- One sits at each end of a servo rotor's magnets. It stops them endwise and gives metal to remove when the rotor is balanced.
- Shaft seat: 24.04 mm diameter, 4 mm long, ending at a 29 mm shoulder level with the magnets' end.
- Magnets: from 29 to 35.4 mm diameter, magnetised radially, alternating poles.
- A 0.3 mm band of resin-soaked cord is wound over the magnets and 1 mm onto this piece.
- At the front, a brake hub may come right up to the end of the seat.
- 3000 rpm, up to about 115 °C.
- Two per motor: 12,000 a year.

Steel beside the magnets would lead flux from one pole to the next, past the stator. The ring is therefore aluminium 6061-T6, which is also easy to drill for balancing. It is a plain ring turned from bar.

The bore is 24 mm on a 24.04 mm seat, a press fit that needs no screw to upset the balance. The 4 mm width fills the seat, so the ring bears on the shaft's shoulder and leaves the brake hub its room.

The outside is 35.4 mm, the same as the magnets, so the band runs onto it without a step. That leaves 5.7 mm of metal between bore and rim to drill into. The edges have 0.4 mm chamfers, which ease pressing on.

The part in CadQuery (millimetres):

```python
"""Balance ring."""

import cadquery as cq

RING_EDGE = 0.4
MAGNET_T = 3.2
CORE_D = 29  # turned on the shaft
MAGNET_D = CORE_D + 2 * MAGNET_T
BALANCE_T = 4
BALANCE_BORE = 24


def make_balance_ring():
    """Stops the magnets endwise and gives metal to drill away in balancing."""
    return (
        cq.Workplane("XY")
        .circle(MAGNET_D / 2)
        .circle(BALANCE_BORE / 2)
        .extrude(BALANCE_T)
        .edges("%CIRCLE")
        .chamfer(RING_EDGE)
    )


result = make_balance_ring()
```
